This lever pulls the needle thread tight after every stitch, 2,500 times a minute.

It turns on a crank journal 8 mm in diameter that circles at a radius of 15 mm. A drawn-cup needle bearing, 12 mm outside and 8 mm long, goes between the two. A swinging link guides the lever by a 5 mm pin, 31 mm from the journal, in a wrapped bush 7 mm outside and 5 mm long. Take the line from journal to pin as x. The thread's eye belongs at x = 47 mm and 57 mm to the clockwise side, seen from the front. It travels about 64 mm up and down.

Depths, from the crank web's rear face: the journal is free for 8.8 mm, the link's front face is at 6 mm, and the lever reaches out through a wall slot that runs from -3 to +9 mm. Thread must run through the eye without fraying. Yearly need: 300.

Inertia is the main load. At 262 rad/s the eye sees about 32 mm × 262² = 2,200 m/s², so the long arm has to be slim.

I mill the lever from C45 in two set-ups. The body is 5 mm thick, as long as the pin's bush, and clears web and link by 0.5 mm each. Round the journal a boss of 18 mm diameter is 8 mm deep, to hold the whole needle bearing.

From the pin the arm narrows to 6 mm and bends down to the eye. This last stretch weighs about 11 g: 24 N at half its 47 mm length bends it with 560 N·mm. On 30 mm³ that is 19 MPa, low enough for peaks several times as high. Radii of 3.5 mm ease the inner corners.

The eye is a 2.5 mm hole, rounded to a radius of 0.8 mm at both ends. A plain chamfer of that size would leave two sharp edges at each end, which would fray the thread. I have the whole eye polished before plating. Chrome plating copies the surface under it, and makes it hard for the thread; the plating is masked where it isn't wanted.

CAD program (FreeCAD, mm):

```python
"""Take-up lever, with the journal at the origin and the pin on +x.

z = 0 is the body's rear face, 5.5 mm behind the crank web's rear face; +z points to the front.
"""

import math

import FreeCAD as App
import Part
from FreeCAD import Vector


def polar(radius, angle):
    return Vector(radius * math.cos(math.radians(angle)), radius * math.sin(math.radians(angle)), 0)


LEAD_IN = 0.6
LEVER_T = 5
JOURNAL_D = 8
NEEDLE_CUP = 8
PIVOT_BUSH_D = 7
TAKE_UP_ARM = 31
TAKE_UP_EYE = (47, -57)


def tangent(eye0, eye1, side):
    """The ends of the line that touches two round eyes (u, v, radius), on the left (1) or right (-1) of the way from the first to the second."""
    (u0, v0, r0), (u1, v1, r1) = eye0, eye1
    line = math.degrees(math.atan2(v1 - v0, u1 - u0))
    lean = math.degrees(math.acos((r0 - r1) / math.hypot(u1 - u0, v1 - v0)))
    return Vector(u0, v0, 0) + polar(r0, line + side * lean), Vector(u1, v1, 0) + polar(r1, line + side * lean)


def crossing(a, b):
    """The point where two lines in the XY plane meet."""
    along_a, along_b = a[1] - a[0], b[1] - b[0]
    t = (b[0] - a[0]).cross(along_b).z / along_a.cross(along_b).z
    return a[0] + along_a * t


def strap(*eyes):
    """The lever's outline round its four eyes; the journal's end is left straight, inside the needle cup."""
    right = [tangent(a, b, -1) for a, b in zip(eyes, eyes[1:])]
    left = [tangent(a, b, 1) for a, b in zip(eyes, eyes[1:])]
    arm, bend, tip = [Vector(u, v, 0) for u, v, r in eyes[1:]]
    way = math.degrees(math.atan2(tip.y - bend.y, tip.x - bend.x))
    lower = [right[0][0], crossing(right[0], right[1]), crossing(right[1], right[2]), right[2][1]]
    upper = [left[2][1], crossing(left[1], left[2]), left[1][0]]
    edges = [Part.LineSegment(a, b).toShape() for a, b in zip(lower, lower[1:])]
    edges.append(Part.Arc(lower[-1], tip + polar(eyes[3][2], way), upper[0]).toShape())
    edges += [Part.LineSegment(a, b).toShape() for a, b in zip(upper, upper[1:])]
    edges.append(Part.Arc(upper[-1], arm + polar(eyes[1][2], 45), left[0][1]).toShape())
    edges.append(Part.LineSegment(left[0][1], left[0][0]).toShape())
    edges.append(Part.LineSegment(left[0][0], right[0][0]).toShape())
    return Part.Face(Part.Wire(edges))


def seat_hole(shape, d, spot, depth):
    """A seat for a bush, bearing or pin, with its lead-in."""
    lead = LEAD_IN if d > 10 else LEAD_IN / 2
    shape = shape.cut(Part.makeCylinder(d / 2, depth, spot))
    return shape.cut(Part.makeCone(d / 2 + lead, d / 2, lead, spot))


lever = strap((0, 0, 7), (TAKE_UP_ARM, 0, 5.5), (TAKE_UP_ARM + 4, -12, 3), (*TAKE_UP_EYE, 3)).extrude(Vector(0, 0, LEVER_T))
lever = lever.fuse(Part.makeCylinder(JOURNAL_D / 2 + 5, NEEDLE_CUP, Vector(0, 0, LEVER_T - NEEDLE_CUP))).removeSplitter()

upright = [e for e in lever.Edges if e.BoundBox.ZLength > LEVER_T - 1]
corners = [e for e in upright if abs(math.hypot(e.CenterOfMass.x, e.CenterOfMass.y) - JOURNAL_D / 2 - 5) < 0.01 and abs(e.CenterOfMass.y) > 1]
inner = min(upright, key=lambda e: e.CenterOfMass.distanceToPoint(Vector(TAKE_UP_ARM - 3, -5, LEVER_T / 2)))
lever = lever.makeFillet(3.5, corners + [inner])

lever = seat_hole(lever, JOURNAL_D + 3.98, Vector(0, 0, LEVER_T - NEEDLE_CUP), NEEDLE_CUP)  # needle bearing HK0808
lever = seat_hole(lever, PIVOT_BUSH_D, Vector(TAKE_UP_ARM, 0, 0), LEVER_T)
lever = lever.cut(Part.makeCylinder(2.5 / 2, LEVER_T, Vector(*TAKE_UP_EYE, 0)))
eye = [
    e for e in lever.Edges
    if isinstance(e.Curve, Part.Circle) and e.Curve.Radius < 2
    and math.hypot(e.Curve.Center.x - TAKE_UP_EYE[0], e.Curve.Center.y - TAKE_UP_EYE[1]) < 0.01
]
lever = lever.makeFillet(0.8, eye)  # the thread's eye has no sharp edge; it is polished before plating

result = lever
Part.show(result)
```
